This piece carries the main current out through the roof of a sealed ceramic case and joins a solid post inside to a stranded rope outside. Heights are from the roof's top; the piece's axis is the datum.

- Roof: bore 11.7 mm, 3.5 mm thick. A thin copper collar, bore 11.6 mm, rises 3 mm above it and must be joined to the piece gas-tight.
- Post: soft copper, 9 mm round with one side cut back, coming up from below to +12 mm. It can be joined only from outside, after the case is closed.
- Rope: 70 mm² of copper strands, 12 mm across, from above.
- No gas may pass from rope to post.
- A gate tube with a sleeve of 4.6 mm stands 11.5 mm to one side.
- 250 A rms; top no higher than +30 mm.
- 30,000 a year.

Both joints are made from outside on a closed case, so I crimp them, and the piece has to be soft copper. It is cold extruded from both ends, which leaves a solid 2 mm wall between two sockets. That wall is the gas seal, so the rope's strands need none.

The neck is 11.5 mm and reaches 1.5 mm down into the roof's bore with 0.1 mm a side. At +3 mm it widens to 13 mm and stands on the collar, which sets its height and is brazed to it. The lower socket is 9.2 mm for the post and ends 1 mm above its tip.

A hexagon crimp, 11.4 mm across flats, closes it from +5 to +11.5 mm. The upper socket has a 12 mm bore for the rope before crimping. Its crimp, 11.8 mm across flats, squeezes 70 mm² of strands to a 9 mm round of 64 mm². Below it the rope keeps a 12 mm bulb that cannot pull through, and the mouth is belled to spare the strands.

CAD program (CadQuery, mm):

```python
"""Terminal. Copper sleeve with a gas-tight cross wall; it stands on the collar, crimped on the post below and on the rope above.
The roof's top is at z = 41."""

import cadquery as cq

PLAY = 0.2
EDGE = 0.3
CATHODE_X = 2
STEM_D, TIP_D, TIP_Z = 11.2, 9, 53
CROWN_Z = 41
COLLAR_H = 3
TERMINAL_D, TERMINAL_TOP_Z, WAIST_D, BULGE_Z, CORNERS_D, CRIMP_RAMP = 15, 67, 13, 56, 13.4, 2
LOWER_CRIMP, UPPER_CRIMP = (11.4, 46, 52.5), (11.8, 59.5, TERMINAL_TOP_Z)  # across flats, from, to; each takes 10% off the copper
TERMINAL_Z, NECK_D, CROSS_WALL_Z, SOCKET_Z, BELL = 39.5, 11.5, 54, 56, 0.8
WAIST_Z = CROWN_Z + COLLAR_H
ROPE_D, CRIMPED_D = 12, 9  # as sold, which is the upper socket's bore before crimping, and as crimped solid


def make_cathode_tip():
    """The post's tip, cut back on one side to the outline of the thicker stem below it; 225 degrees of its round centre it in the terminal."""
    height = TIP_Z - TERMINAL_Z
    plane = cq.Workplane("XY", origin=(0, 0, TERMINAL_Z))
    stem = plane.center(-CATHODE_X, 0).circle(STEM_D / 2).extrude(height)
    return plane.circle(TIP_D / 2).extrude(height).intersect(stem)


def crimp_dies(across, start, end, turn):
    """The six jaws of a hexagon crimp, with sloping ends."""
    flat, slope = across / 2, CRIMP_RAMP
    jaw = (
        cq.Workplane("XZ")
        .polyline([(flat, start), (flat + slope, start - slope), (flat + slope, end + slope), (flat, end)])
        .close()
        .extrude(flat, both=True)
    )
    return [jaw.rotate((0, 0, 0), (0, 0, 1), turn + 60 * k) for k in range(6)]


def socket_profile():
    """The rope's end as crimped, from the bell mouth down to the bulb that stays behind the crimp."""
    crimped, start = CRIMPED_D / 2, UPPER_CRIMP[1]
    return [(crimped + BELL / 2, TERMINAL_TOP_Z), (crimped, TERMINAL_TOP_Z - BELL), (crimped, start),
            (ROPE_D / 2, start - CRIMP_RAMP), (ROPE_D / 2, SOCKET_Z), (0, SOCKET_Z)]


bore, (_, low, high) = (TIP_D + PLAY) / 2, LOWER_CRIMP
part = (
    cq.Workplane("XZ")
    .polyline([(0, CROSS_WALL_Z), (bore, CROSS_WALL_Z), (bore, TERMINAL_Z + EDGE), (bore + EDGE, TERMINAL_Z),
               (NECK_D / 2, TERMINAL_Z), (NECK_D / 2, WAIST_Z), (WAIST_D / 2, WAIST_Z), (WAIST_D / 2, high),
               (TERMINAL_D / 2, BULGE_Z), (TERMINAL_D / 2, UPPER_CRIMP[1] - CRIMP_RAMP), (CORNERS_D / 2, UPPER_CRIMP[1]),
               (CORNERS_D / 2, TERMINAL_TOP_Z), *socket_profile()])
    .close()
    .revolve(360, (0, 0, 0), (0, 1, 0))
)
part = part.union(cq.Workplane("XY", origin=(0, 0, low)).circle(bore).extrude(high - low))
part = part.cut(make_cathode_tip())
for jaw in crimp_dies(*LOWER_CRIMP, 30) + crimp_dies(*UPPER_CRIMP, 0):
    part = part.cut(jaw)

result = part
```
